- Job: pass the torque of a gear motor's output shaft to the customer's sprocket or coupling.
- Shaft: 60 mm diameter. Its keyway is 18 mm wide and 7 mm deep, open at the shaft end and 136 mm long, with rounded corners, of 4.5 mm radius, only at the inner end.
- The keyway floor has an M5 thread, 10 mm deep, 56 mm from the shaft end.
- Hubs: 60 mm bore, up to 140 mm long, with a keyway 18 mm wide and 4.4 mm deep to DIN 6885. They slide on from the shaft end, over the key.
- Load: 315 N m in either direction; mixers reverse.
- The key must stay on the shaft while no hub is fitted.
- Dust, drips and some sprayed water.
- 300 a year.

The two keyways set the section at 18 x 11 mm. Of the height, 7 mm lies in the shaft and 4 mm stands above it, which leaves 0.4 mm free under the hub's keyway floor.

I saw it from C45 bar, 96 mm long. At the shaft surface the force is 315 N m / 0.03 m = 10.5 kN. Over 4 x 96 mm of side face that is 27 MPa, and the shear across the key is about 6 MPa, so plain C45 is enough.

The ends stay square. The keyway is open at the front, and its rounded corners begin 35.5 mm beyond the key's inner end.

An open keyway can't hold the key endwise, so an M5 screw does, 56 mm from the front end. Its head sits in a 10 mm counterbore with 3.5 mm of steel under it. A 5 mm high head then ends 2.5 mm below the top face, and the hub slides over it.

The part in build123d (millimetres):

```python
"""Output key."""

from collections import namedtuple
from build123d import *

Key = namedtuple("Key", "width height length shaft_depth hub_depth")
OUT_KEY = Key(18, 11, 96, 7, 4.4)
KEY_SCREW_Z = 56
KEY_SPOT = 10
KEY_SEAT = 3.5

with BuildPart() as key:
    Box(OUT_KEY.length, OUT_KEY.width, OUT_KEY.height, align=(Align.MIN, Align.CENTER, Align.MIN))
    with Locations((KEY_SCREW_Z, 0, OUT_KEY.height)):
        CounterBoreHole(5.5 / 2, KEY_SPOT / 2, OUT_KEY.height - KEY_SEAT)

result = key.part
```
